In a busbar tap-off box the neutral runs unswitched from the plug's contact strap to the outgoing cable lugs. This part is that path. Positions count to the right from the strap's centre; mm.

- Strap: two M8 bolts at ±13.
- Insulating supports, all in one plane with the strap's face: M8 at -73, 123, 233 and 341.
- Lugs: two M10 bolts at 375 and 405, in a standard bar end 30 wide whose last hole is 15 from the end. A nut plate behind is located by two 4 mm pins at 390, 7 above and below the centre line.
- The neighbouring phase runs parallel at 45 pitch and needs 8 of air.
- Current: 630 A continuous. Fault peak 50 kA, or 11 kN per metre sideways.
- Indoors, in a closed box; 1,000 a year.

All the faces lie in one plane, so a straight bar will do: copper ETP 30 x 10, sawn to 508 mm, drilled and tinned. The tin keeps the bolted joints from oxidising.

The section of 300 mm² runs at 2.1 A/mm², rising to 3.3 beside an 11 mm hole. Over the 390 mm from strap to lugs the loss is about 9 W cold, and 11 W with the bar at 80 °C. At 30 mm wide it leaves 15 mm to the next bar.

The 30 mm width lies in line with the fault force, so the bar bends on edge. Over the longest span, 196 mm, the bending moment is 11.1 × 196² / 8 = 53 N m; with 1,500 mm³ that gives 36 MPa.

Holes are 9 mm for M8 and 11 mm for M10. The two 4 mm holes hold the nut plate's pins, so the lugs can be bolted from the front with one spanner.

CAD program (OpenSCAD, mm):

```openscad
// Neutral link. x = 0 is the bar's left end and z = 0 its rear face; the strap's centre lies at x = 88.
// The x values below count from the box's left edge instead, which puts the strap's centre at 227.

$fn = 96;

BAR_W = 30;
BAR_T = 10;
CARRIER_X = [154, 568];
NEUTRAL_POSTS = [350, 460];  // they brace the neutral against a short circuit
PLUG_X = 227;
BAR_X0 = 139;
BAR_X1 = 647;
LUG_X = BAR_X1 - 30;  // bar end 30, DIN 43673: two holes of 11
LUG_HOLES = [-15, 15];
NUT_PINS = [-7, 7];
STRAP_HOLES = [-13, 13];
PIN_D = 4;
CLEAR_8 = 9;
CLEAR_10 = 11;
eps = 0.1;

// Each hole is [x, y, diameter].
STRAP_BOLTS = [for (u = STRAP_HOLES) [PLUG_X + u, 0, CLEAR_8]];
LINE_HOLES = concat([[CARRIER_X[0], 0, CLEAR_8]], STRAP_BOLTS);
LOAD_HOLES = concat(
    [[CARRIER_X[1], 0, CLEAR_8]],
    [for (u = LUG_HOLES) [LUG_X + u, 0, CLEAR_10]],
    [for (v = NUT_PINS) [LUG_X, v, PIN_D]]
);
NEUTRAL_HOLES = concat(
    LINE_HOLES,
    [for (x = NEUTRAL_POSTS) [x, 0, CLEAR_8]],
    LOAD_HOLES
);

module flat_bar(start, end, drilled) {
    difference() {
        translate([0, -BAR_W / 2, 0])
            cube([end - start, BAR_W, BAR_T]);
        for (h = drilled)
            translate([h[0] - start, h[1], -eps])
                cylinder(d = h[2], h = BAR_T + 2 * eps);
    }
}

flat_bar(BAR_X0, BAR_X1, NEUTRAL_HOLES);
```
